- Board that carries a 12 inch driver in a guitar cabinet, parts front sound from rear sound and braces the shell.
- Datum: middle of the shell's opening, 489 wide x 399 high, inside corners R15.5.
- Each wall has a groove 15.4 wide and 5 deep, reaching x = ±227.5 (top, bottom) or y = ±182.5 (sides).
- Driver centre: x = 0, y = -10. It is fitted from the front: four M5 bolts at 45° on a 297 circle, flange 309, gasket 1 thick.
- Behind the flange, the basket is 281 across for 8 mm, and under 275 from 10 mm on.
- Captive nuts at the rear: flange 14, barrel 6.5 x 8, with prongs.
- Load: a 4 kg driver, shaken in transport.
- Indoors, behind a grille. Cost matters.
- 5,000 a year.

MDF 15 mm thick is flat under the gasket, cheap, and fits the grooves with 0.2 mm for glue on each face. Routing makes every feature.

A tongue on each edge reaches 4.5 mm into its groove, and the tongues stop 35 mm from the corners, clear of the grooves' ends. Between them the outline follows the shell's round corners with 0.5 mm of play, which glue fills. Past each tongue's end, though, 13.5 mm of groove stays empty, 5.5 mm deep from the board's edge. That is too deep to fill, so a bead of glue along the board's rear edge must close the 0.5 mm mouth at all eight places, or sound leaks round the board.

The hole is the difficult part. At 282 right through, it would clear the basket but leave 0.5 mm beside each nut's flange. So the 282 bore is only 9 deep from the front, and the remaining 6 mm has a 275 hole. That leaves 4 mm beside the flange, and 7.8 mm of board beside the barrel where the prongs bite. In the bore the web is 4.3 mm, the thinnest place.

The nuts' holes are 6.4, a light press on the barrels.

The model, in CadQuery:

```python
"""Baffle. Inner face on z = 0; a tongue on each edge enters the groove of its wall, and glue fills the play at the corners."""

from math import cos, radians, sin
import cadquery as cq

WIDTH, HEIGHT, WALL = 520, 430, 15
VINYL = 0.5
CORNER_R, COVE_R = 25, 15
END_PLAY = 0.5
GROOVE_DEPTH = 5  # for the baffle
BOX_W = WIDTH - 2 * VINYL
BOX_H = HEIGHT - 2 * VINYL
INNER_W, INNER_H = BOX_W - 2 * WALL, BOX_H - 2 * WALL
BAFFLE_T = 15
TONGUE_STOP = 35
TONGUE_R = 4.5
DRIVER_DROP = 10
BOLT_CIRCLE = 297
BASKET_D = 281
CUTOUT_D = 275  # at the inner face, where the T-nuts bite
REBATE_D, REBATE_DEPTH = BASKET_D + 1, 9  # in the front face, for the basket's shoulder
BOLT_SPOTS = [(BOLT_CIRCLE / 2 * cos(radians(a)), BOLT_CIRCLE / 2 * sin(radians(a))) for a in range(45, 360, 90)]
BARREL_HOLE_D = 6.4

reach = 2 * (GROOVE_DEPTH - END_PLAY)

baffle = (
    cq.Workplane("XY")
    .rect(INNER_W - 2 * END_PLAY, INNER_H - 2 * END_PLAY)
    .extrude(-BAFFLE_T)
    .edges("|Z")
    .fillet(COVE_R + VINYL - END_PLAY)
)

# top and bottom tongues, filleted at their roots
baffle = baffle.union(
    cq.Workplane("XY").rect(INNER_W - 2 * TONGUE_STOP, INNER_H + reach).extrude(-BAFFLE_T)
)
baffle = baffle.edges("|Z").sort(lambda e: e.Center().Length)[:4].fillet(TONGUE_R)

# side tongues, filleted at their roots
baffle = baffle.union(
    cq.Workplane("XY").rect(INNER_W + reach, INNER_H - 2 * TONGUE_STOP).extrude(-BAFFLE_T)
)
baffle = (
    baffle.edges("|Z")
    .filter(lambda e: abs(e.Center().y) < INNER_H / 2 - CORNER_R)
    .sort(lambda e: e.Center().Length)[:4]
    .fillet(TONGUE_R)
)

# driver cutout, bolt holes and rebate
driver = cq.Workplane("XY", origin=(0, -DRIVER_DROP, -BAFFLE_T))
baffle = (
    baffle.cut(driver.circle(CUTOUT_D / 2).extrude(BAFFLE_T))
    .cut(driver.pushPoints(BOLT_SPOTS).circle(BARREL_HOLE_D / 2).extrude(BAFFLE_T))
    .cut(driver.circle(REBATE_D / 2).extrude(REBATE_DEPTH))
)

result = baffle
```
